The worm of a conveyor gearmotor turns at 175 rpm and drives the output wheel 30:1. Measure z along its axis from above the wheel's middle, positive toward the motor.

- Wheel: bronze, 30 teeth, module 4, 20 degree flanks, right-hand, axis 75 mm below. It is 130 mm across, with a throat of 11 mm radius round the worm's axis.
- Angular contact bearings: 25 mm bore at z -73 to -56, 30 mm bore at z 60 to 76. The worm pushes each outward.
- Lip seal for 30 mm at z 98 to 105.
- Driving shaft: 19 mm, tip at z 72.5, with a 6 mm key from z 75.5 to 107.5.
- Nothing past z 109.

A jam brings 23 Nm and 7.0 kN along the axis, either way; allow 13 % more. The bare worm slides in over the wheel, 8.7 mm above its place. It runs in oil for 8,000 hours. We can't grind gear flanks. We need 20,000 a year.

Thirty teeth at 30:1 call for one start, which advances 12.57 mm a turn. At 75 mm centres the pitch diameter is 2 x 75 - 120 = 30 mm, so the tip is 38 mm and the root 20.4 mm. No other diameter exceeds 38 mm: raised by 8.7 mm, that clears the wheel by about 0.25 mm.

I turn it from 42CrMo4 bar and cut the thread on the lathe. Nitriding hardens the flanks and barely moves them, which matters because we can't grind them back. They are then polished.

The necks beside the thread are 20 mm, just under the root, so the tool runs out freely. Shoulders of 32 and 38 mm pass the thrust to the bearings. The smaller sees 7,000 / 313 mm² = 22 MPa.

The keyed socket is 42 mm deep. Its keyway ends in a 25.2 mm relief groove for the slotting tool. That leaves a 2.4 mm wall, which sees about 9 MPa in torsion at 23 Nm. A long cone at the end leads the worm into its seal.

The model, in CadQuery:

```python
"""Worm."""

import cadquery as cq
from math import copysign, pi, radians, tan


def stepped(start, z, steps, end, lead=None, edge=0.5):
    """Turned outline: a face from diameter start at z, chamfered steps (diameter, to z), and a face to diameter end. The first may have a lead-in (rise, length)."""
    points = [(start / 2, z)]
    for d, to in steps:
        rise = d / 2 - points[-1][0]
        c, run = lead or [edge if abs(rise) > 2 * edge else abs(rise)] * 2
        points += [(d / 2 - copysign(c, rise), z), (d / 2, z + copysign(run, to - z)), (d / 2, to)]
        z, lead = to, None
    return list(dict.fromkeys((round(r, 4), round(h, 4)) for r, h in points + [(end / 2, z)]))


SEAT = 0.01
SOCKET_PLAY, SOCKET_MOUTH, RELIEF = 0.03, 1, 3.15  # IEC inputs: F7 bore for a j6 shaft, its chamfer, the groove in which its keyway ends
CENTRE_DEPTH = 2.5
LIP_LEAD = (1.4, 3.5)
BEARINGS = {6010: (50, 80, 16), 7305: (25, 62, 17), 7206: (30, 62, 16), 6004: (20, 42, 12), 6001: (12, 28, 8), 6202: (15, 35, 11), 637: (7, 26, 9)}
KEYS = {5: (5, 5, 3, 2.3), 6: (6, 6, 3.5, 2.8), 8: (8, 7, 4, 3.3)}
CENTRES = 75
FAR_BEARING = -56
NEAR_BEARING = 60
WORM_TAIL = FAR_BEARING - BEARINGS[7305][2]
WORM_MODULE = 4
WHEEL_TEETH = 30
LEAD, WHEEL_PITCH = pi * WORM_MODULE, WORM_MODULE * WHEEL_TEETH
WORM_PITCH = 2 * CENTRES - WHEEL_PITCH
WORM_TIP = WORM_PITCH + 2 * WORM_MODULE
WORM_ROOT = WORM_PITCH - 2.4 * WORM_MODULE
WORM_NECK, WORM_HALF, WORM_END, WORM_SHAFT_BORE, WORM_BORE_DEPTH, WORM_KEYWAY = 20, 20, 107.5, 19, 42, 35
WORM_FAR = stepped(0, WORM_TAIL, [(25 + SEAT, FAR_BEARING)], 32)
WORM_NEAR = stepped(WORM_SHAFT_BORE - 2, WORM_END, [(30 + SEAT, NEAR_BEARING)], WORM_TIP, LIP_LEAD)
WORM_WAIST = [(WORM_TIP / 2, 57), (WORM_NECK / 2, 47), (WORM_NECK / 2, WORM_HALF + 15), (WORM_TIP / 2, WORM_HALF),
              (WORM_TIP / 2, -WORM_HALF), (WORM_NECK / 2, -WORM_HALF - 15), (WORM_NECK / 2, -46), (16, -53)]


def turned(outline):
    return cq.Workplane("XZ").polyline(outline).close().revolve(360, (0, 0, 0), (0, 1, 0))


def rod(d, z0, z1, d1=None):
    return turned([(0, z0), (d / 2, z0), ((d1 or d) / 2, z1), (0, z1)])


def drilled(d, depth):
    return turned([(0, 1), (d / 2, 1), (d / 2, -depth), (0, -depth - d / 2 / tan(radians(70)))])


def centre_hole(z, way):
    """A 60 degree centre in the end face at z."""
    return turned([(0, z), (CENTRE_DEPTH * tan(radians(30)), z), (0, z - way * CENTRE_DEPTH)])


def hub_keyway(bore, key, z0, z1):
    width, _, _, depth = KEYS[key]
    return (
        cq.Workplane("XY", origin=(0, 0, z0))
        .box(bore / 2 + depth, width, z1 - z0, centered=(False, True, False))
    )


def relief_diameter(bore, key):
    return bore + 2 * KEYS[key][3] + 0.6


def input_socket(bore, key, z, depth, keyway):
    """A blind keyed bore in the end face at z, with its chamfer and the relief groove for the slotting tool."""
    d = bore + SOCKET_PLAY
    return (
        drilled(d, depth).translate((0, 0, z))
        .union(rod(d + 2 * SOCKET_MOUTH, z, z - SOCKET_MOUTH, d))
        .union(hub_keyway(bore, key, z - keyway, z))
        .union(rod(relief_diameter(bore, key), z - keyway - RELIEF, z - keyway))
    )


def worm_gap(r):
    """Width of the thread's groove at a radius."""
    return LEAD / 2 + 2 * (r - WORM_PITCH / 2) * tan(radians(20))


helix = cq.Wire.makeHelix(LEAD, LEAD, WORM_PITCH / 2)
groove = (
    cq.Workplane("XZ")
    .polyline([(r, side * worm_gap(r) / 2) for r, side in ((WORM_ROOT / 2, 1), (WORM_ROOT / 2, -1), (WORM_TIP / 2 + 1, -1), (WORM_TIP / 2 + 1, 1))])
    .close()
    .sweep(helix, isFrenet=True)
)

part = turned(WORM_FAR + WORM_WAIST[::-1] + WORM_NEAR[::-1] + [(0, WORM_END)])
for k in range(-3, 3):
    part = part.cut(groove.translate((0, 0, k * LEAD)))
part = part.cut(input_socket(WORM_SHAFT_BORE, 6, WORM_END, WORM_BORE_DEPTH, WORM_KEYWAY))  # takes an IEC 80 shaft
part = part.cut(centre_hole(WORM_TAIL, -1))

result = part
```
